This part closes the back of a greeting robot's nodding head, in full view of guests. Axes in mm: x across and v up from the tilt axis; depth from the seam with the front carrier.

1. The carrier's outline at the seam is apple-shaped, with a step 130 wide on top for a camera, about 266 x 277 in all. It has a rebate for a lip, and bosses for 2.9 mm screws at (±38, 110), (±62, -108), (±118.5, 32).
2. Lugs on the carrier at x = ±128 to ±138.5, v = 32 stop the tilt, with up to 85 N each. This part must help to hold them.
3. A fixed rim surrounds the seam with a 1.5 gap, which widens to about 7 over the step; the head tilts 18 degrees each way.
4. Pivot pins, 12 across, leave at v = 0 on the seam, with 4 mm of leads behind them.
5. Contents reach 27 deep and give off about 7 W. Wi-Fi antennas work from inside.
6. Two loudspeakers, 40 x 5.5, sound backward.
7. No screw heads show. 2,000 a year.

Antennas inside rule out metal, and the visible double-curved shape suits injection moulding. I use ABS with a 2.4 mm wall.

The cover is 34 mm deep, which leaves 4.6 mm behind the contents. It draws in steadily toward the back, so it clears the rim as the head tilts. A lip 2.2 mm high enters the carrier's rebate and keeps the seam aligned.

Six wells lead the screws down to 2.5 mm floors, and caps can close them. Two wells stand beside the stop lugs, each with a rib to the outer wall, so cover and carrier share the stop's load.

At v = 0 a slot 16 mm wide runs in from the seam on each side. It takes the pin and the leads behind it, so the cover goes on after the leads are plugged in.

Rings locate the loudspeakers over slotted grilles. Two rows of eleven slots, low and high, let warm air rise through.

The model, in build123d:

```python
"""Head cover. The origin lies on the tilt axis; y is v, and depth runs toward -z.
FACE and TILT_Z give heights above the floor, for a rim that leans back by LEAN."""

import math
from build123d import *

SEAM_GAP = 0.5
LEAN = 10
FACE = [(0, 790), (17, 786), (36, 771), (60, 763), (85, 770), (103, 794), (120, 828), (131, 866), (136, 904), (135, 940), (126, 968), (107, 989), (82, 1003), (56, 1011)]
CROWN_RISE = 8
LIP_H = 2.2
LIP_PLAY = 0.2
RIB_T = 1.4
WELL_BOSS_D = 10
WELL_FLOOR = 2.5
SCREW_HOLE_D = 3.2
TILT_Z = 905
LUG_V = 32
LUG_X = (128, 138.5)
HEAD_GAP, HEAD_WALL = 1.5, 2.4
HEAD_BACK = [(-0.25, 0), (-12, 2.4), (-23, 4.6), (-31, 7), (-34, 16)]  # back cover (w, drawn in by)
STEP_X, STEP_V = 65, 137
LUG_SCREW_X = 118.5
COVER_SCREWS, COVER_WELL_D = [(38, 110), (-38, 110), (62, -108), (-62, -108), (LUG_SCREW_X, LUG_V), (-LUG_SCREW_X, LUG_V)], 5.9
SPEAKER_AT = (66, -52)
SLOT_W = 2.4
SLOT_PITCH = 4.8
VENT_V, VENT = (-76, 74), (11, 5.8, 18)  # rows of slots: count, pitch and length
LEAD_NOTCH = (8, 11)
COS_LEAN = math.cos(math.radians(LEAN))
BACK_W = HEAD_BACK[-1][0]
UP, DOWN = (Align.CENTER, Align.CENTER, Align.MIN), (Align.CENTER, Align.CENTER, Align.MAX)
Z = Vector(0, 0, 1)
SIDES = (1, -1)


def facing(at, way):
    return Plane(at, z_dir=way).location


def taper(places, d, length, draft=1.0, mode=Mode.ADD):
    """A round boss or hole at each place, which widens along its length by the draft."""
    with Locations(*places):
        Cone(d / 2, d / 2 + length * math.tan(math.radians(draft)), length, align=UP, mode=mode)


def bore(places, d, length, align=UP):
    with Locations(*places):
        Cylinder(d / 2, length, align=align, mode=Mode.SUBTRACT)


def fair(points, steps):
    """The smooth curve that a row of control points pulls, at even steps."""
    ends = [[2 * a - b for a, b in zip(p, q)] for p, q in (points[:2], points[:-3:-1])]
    points, out = [ends[0], *points, ends[1]], []
    for k in range((len(points) - 3) * steps + 1):
        i = min(k // steps, len(points) - 4)
        t = k / steps - i
        pull = ((1 - t) ** 3, 3 * t**3 - 6 * t * t + 4, -3 * t**3 + 3 * t * t + 3 * t + 1, t**3)
        out.append([sum(w * v for w, v in zip(pull, column)) / 6 for column in zip(*points[i:i + 4])])
    return out


def face_line(offset):
    """Stations of the rim's opening from the crown's left side round to its right, moved outward: x, z and the outward direction."""
    line, out = fair([(-x, z) for x, z in FACE[:0:-1]] + FACE, 8), []
    for k in range(0, len(line), 4):
        (x0, z0), (x1, z1) = line[max(k - 1, 0)], line[min(k + 1, len(line) - 1)]
        run = math.hypot(x1 - x0, z1 - z0)
        nx, nz = (z1 - z0) / run, (x0 - x1) / run
        out.append((line[k][0] + offset * nx, line[k][1] + offset * nz, nx, nz))
    return out


def head_outline(w, inset):
    """The head's outline at a depth w: the apple, and the step for the camera. In front it draws in, most at the top, so that it passes the rim as it tilts."""
    front, points = max(w, 0), []
    for x, z, nx, nz in face_line(0):
        less = HEAD_GAP + inset + 1.6 * max(nz, 0) + front * (0.06 + 0.035 * abs(nz))
        points.append(Vector(x - nx * less, (z - TILT_Z) / COS_LEAN - nz * less, w))
    x, top = STEP_X - inset - 0.03 * front, STEP_V - inset - 0.03 * front
    a, b = points[-3], points[-1]
    right = a + (b - a) * ((x - a.X) / (b.X - a.X))
    left = Vector(-x, right.Y, w)
    points = [left, *points[3:-3], right]
    corners = [Vector(x, top - CROWN_RISE, w), Vector(0, top, w), Vector(-x, top - CROWN_RISE, w)]
    spacing = [0, *(1.9 + k for k in range(len(points) - 2)), len(points) + 0.8]
    return Wire([Edge.make_spline(points, parameters=spacing), Edge.make_line(right, corners[0]), Edge.make_three_point_arc(*corners), Edge.make_line(corners[2], left)])


def head_band(*levels):
    return Solid.make_loft([head_outline(w, inset) for w, inset in levels], ruled=True)


def cover_body(wall):
    """The back cover's outside or, with a wall, the room in it."""
    levels = [(w + wall * share, inset + wall * (1 - 0.5 * share)) for (w, inset), share in zip(HEAD_BACK, (0, 0, 0.15, 0.7, 1))]
    return Solid.make_loft([head_outline(w, inset) for w, inset in fair(levels, 3)])


def lead_notch(grow=0.0):
    """The section of the cover's slots. Each takes a pivot pin and, behind it, a cable that is already plugged in."""
    r, centre = LEAD_NOTCH[0] + grow, -LEAD_NOTCH[1]
    with BuildSketch(Plane.YZ) as notch:
        with BuildLine():
            Polyline((r, centre), (r + 1, 2 * LIP_H), (-r - 1, 2 * LIP_H), (-r, centre))
            ThreePointArc((-r, centre), (0, centre - r), (r, centre))
        make_face()
    return notch.sketch


SPEAKER_D = 40
SPEAKER_RIM = 2.6

inside = BACK_W + HEAD_WALL
speakers = [(hand * SPEAKER_AT[0], SPEAKER_AT[1], inside) for hand in SIDES]
with BuildPart() as room:
    add(cover_body(HEAD_WALL))
    add(head_band((-SEAM_GAP / 2, HEAD_WALL), (LIP_H, HEAD_WALL - 0.15)))
    taper([facing((x, v, 0), -Z) for x, v in COVER_SCREWS], WELL_BOSS_D, -BACK_W, 0.6, Mode.SUBTRACT)
    with BuildSketch(Plane.XY.offset(-WELL_FLOOR)):  # a rib from the well beside each lug to the wall
        with Locations(*((hand * (LUG_SCREW_X + LUG_X[1]) / 2, LUG_V) for hand in SIDES)):
            Rectangle(LUG_X[1] - LUG_SCREW_X, RIB_T)
    extrude(amount=BACK_W, taper=-0.6, mode=Mode.SUBTRACT)
with BuildPart() as cover:
    add(cover_body(0))
    add(head_band((-SEAM_GAP / 2, 1.2 + LIP_PLAY), (LIP_H, 1.2 + LIP_PLAY)))
    add(room.part, mode=Mode.SUBTRACT)
    with Locations(*speakers):  # a ring locates each speaker, on a step that keeps its cone free
        Cylinder(SPEAKER_D / 2 + 1.6, 3, align=UP)
        Cylinder(SPEAKER_D / 2 - SPEAKER_RIM / 2, 3, align=UP, mode=Mode.SUBTRACT)
    bore([Pos(x, v, w + 1) for x, v, w in speakers], SPEAKER_D + 0.4, 3)
    taper([facing((x, v, -WELL_FLOOR), -Z) for x, v in COVER_SCREWS], COVER_WELL_D, -BACK_W, 0.6, Mode.SUBTRACT)
    bore([Pos(x, v, 0) for x, v in COVER_SCREWS], SCREW_HOLE_D, WELL_FLOOR + 1, DOWN)
    with BuildSketch(Plane.XY.offset(BACK_W)):
        for x, v, _ in speakers:
            for k in range(-3, 4):
                with Locations((x, v + k * SLOT_PITCH)):
                    SlotOverall(2 * math.sqrt(16.5**2 - (k * SLOT_PITCH) ** 2), SLOT_W)
        with Locations(*((0, v) for v in VENT_V)):
            with GridLocations(VENT[1], 0, VENT[0], 1):
                SlotOverall(VENT[2], SLOT_W, rotation=90)
    extrude(amount=HEAD_WALL + 0.5, mode=Mode.SUBTRACT)
    extrude(lead_notch(), amount=200, both=True, mode=Mode.SUBTRACT)

result = cover.part
```
